At the joint of a track belt, each belt end has a rolled eye with a hardened bush in it, and an M10 bolt passes through each bush. A flat side link at each end of the bolts joins them, like a chain. This is the link under the bolt heads.

The bolts' axes are 25 mm apart. They are cup head bolts with a square neck, 10 mm across and 3.6 long, and the heads offer no grip for a spanner. The bushes are 15 mm across, and their ends bear on the link when the nuts are tightened. The belt pulls 3.3 kN, shared by the two side links. Everything runs in mud and slush. Quantity: 4,000 a year.

Nobody can hold a cup head, so the link must stop the bolt turning. It gets two 11 mm square holes, 25 mm apart, that take the necks. At 4 mm the plate is thicker than the 3.6 mm neck, so the head clamps the link on the bush before the neck can touch it.

The outline is a slot 23 mm wide with round ends. Beside each hole 6 mm is left on either side, or 48 mm² in all. Half the belt's pull, 1.65 kN, makes 34 MPa there, so mild steel S235 is ample. The holes' corners are rounded to 0.8 mm.

It is laser cut, which needs no die for 4,000 small plates, then tumbled to take off the edges and zinc plated against the wet.

The model, in CadQuery:

```python
"""Square-hole link."""

import cadquery as cq

SQUARE_R = 0.8
SIDE_LINK_PITCH, SIDE_LINK_W, SIDE_LINK_T, PIN_HOLE = 25, 23, 4, 11  # ISO 8678 M10
square = True

link = (
    cq.Workplane("XY")
    .slot2D(SIDE_LINK_PITCH + SIDE_LINK_W, SIDE_LINK_W)
    .extrude(SIDE_LINK_T)
)

pins = cq.Workplane("XY").rarray(SIDE_LINK_PITCH, 1, 2, 1)
if square:
    holes = pins.rect(PIN_HOLE, PIN_HOLE).extrude(SIDE_LINK_T).edges("|Z").fillet(SQUARE_R)
else:
    holes = pins.circle(PIN_HOLE / 2).extrude(SIDE_LINK_T)

result = link.cut(holes)
```
